- Purpose: inside a wafer pod's door, turn a key's 90° into the straight travel of two opposed latch arms.
- Datum: the cam's axis; depths from the door's outer face; angles with the latch shut, from the horizontal.
- Key: head 13 x 5 mm, from 3.9 to 7.9 mm deep, up to 0.7 mm aside.
- Cover: 2.5 mm thick, with a bearing ring of 19.3 mm bore up to 8.5 mm deep.
- Arms: from 14.4 to 17.4 mm deep, with 4.3 mm cross slots. They move vertically by 15.6 mm and must rest 15° past dead centre when shut.
- Fixed stop: a 4 mm post at radius 22 mm, 150°, up to 13.9 mm deep.
- Spring catch at 180°: a nose of 2 mm radius whose tip rests 29.6 mm from the axis; it holds both end positions.
- Worst torque: 1.5 N·m against the stop.
- Door washed in water and dried. 2,000 a year.

Travel sets the crank. From 15° to 105° a pin rises by 0.707 of its radius, so 15.6 mm needs 22 mm. Two 4 mm pins stand opposite each other there, 3 mm high, as deep as the arms.

The disc is 62 mm across and 2.5 mm thick. A curved slot, 4.3 mm wide, runs over the fixed post and ends the turn at both ends. The worst torque puts 1,500 / 22 = 68 N on the slot's end, about 8 MPa over the 4 x 2.2 mm that the post reaches into it. Two notches in the rim, 90° apart and 1.2 mm deep, take the catch.

The hub, 19 mm outside, turns in the cover's ring. Its 5.3 x 14 mm key slot has a widened mouth for a key that is 0.7 mm aside.

Glass-filled PPS is stiff and takes up almost no wash water, so slots and pins keep their size. Everything draws along the axis: the cam moulds in two halves, and the core forms the hub.

CAD program (OpenSCAD, mm):

```openscad
// Latch cam. z = 0 is the disc's outer face, 11.7 mm deep in the door; z grows with depth.
// Angles run anticlockwise, seen from inside the pod.

$fn = 96;

KEY_SLOT = [5.3, 14];
LEAD_IN = 0.7;
WALL = 2.5;
CAM_D = 62;
CAM_AT = 11.7;
CRANK_R = 22;
CRANK_ANGLE = 105;
STOP_ANGLE = 150;
KEY_TURN = 90;
ARM_T = 3;

hub = CAM_AT - WALL - 0.3;
draft = 0.5;
taper = hub * tan(draft);
eps = 0.01;

function polar(radius, angle) = radius * [cos(angle), sin(angle)];

// A slot of the given width along an arc, with round ends
module arc_slot(radius, width, from, to, steps = 90) {
    angles = [for (i = [0:steps]) from + (to - from) * i / steps];
    polygon(concat(
        [for (a = angles) polar(radius + width / 2, a)],
        [for (i = [steps:-1:0]) polar(radius - width / 2, angles[i])]
    ));
    for (a = [from, to])
        rotate(a) translate([radius, 0]) circle(d = width);
}

// A drafted block with round corners; size belongs to the corner radius r
module drafted_block(size, r, height, r1, r2) {
    hull()
        for (x = [-1, 1], y = [-1, 1])
            translate([x * (size[0] / 2 - r), y * (size[1] / 2 - r), 0])
                cylinder(h = height, r1 = r1, r2 = r2);
}

// A rectangular funnel that narrows upwards from z = 0
module lead_in(size, depth, angle) {
    bottom = [for (s = size) s + 2 * eps * tan(angle)];
    top = [for (s = size) s - 2 * depth * tan(angle)];
    translate([0, 0, -eps])
        linear_extrude(height = depth + eps, scale = [top[0] / bottom[0], top[1] / bottom[1]])
            square(bottom, center = true);
}

module disc() {
    linear_extrude(height = WALL)
        difference() {
            circle(d = CAM_D, $fn = 288);
            arc_slot(CRANK_R, 4.3, STOP_ANGLE + 0.5, STOP_ANGLE + KEY_TURN - 0.5);
            for (turn = [0, KEY_TURN])
                translate(polar(CAM_D / 2 + 1.3, 180 + turn))
                    circle(r = 2.5);  // detent notches
        }
}

module hub_ring(bore, width) {
    difference() {
        translate([0, 0, -hub])
            cylinder(h = hub + eps, d1 = bore + 2 * width - 2 * taper, d2 = bore + 2 * width);
        translate([0, 0, -hub - eps])
            cylinder(h = hub + 3 * eps, d1 = bore + 2 * taper, d2 = bore);
    }
}

module key_hub() {
    difference() {
        union() {
            hub_ring(15, 2);
            translate([0, 0, -hub])
                drafted_block([9.3, 16], 1, hub + eps, 1 - taper, 1);
        }
        translate([0, 0, -hub - eps])
            drafted_block(KEY_SLOT, 0.4, hub + 3 * eps, 0.4, 0.4 - taper);
        translate([0, 0, -hub])
            lead_in([KEY_SLOT[0] + 2 * LEAD_IN, KEY_SLOT[1] + 1], 1.5, 30);
    }
}

union() {
    disc();
    key_hub();
    for (turn = [0, 180])
        translate(concat(polar(CRANK_R, CRANK_ANGLE + turn), [WALL - eps]))
            cylinder(h = ARM_T + eps, d = 4);
}
```
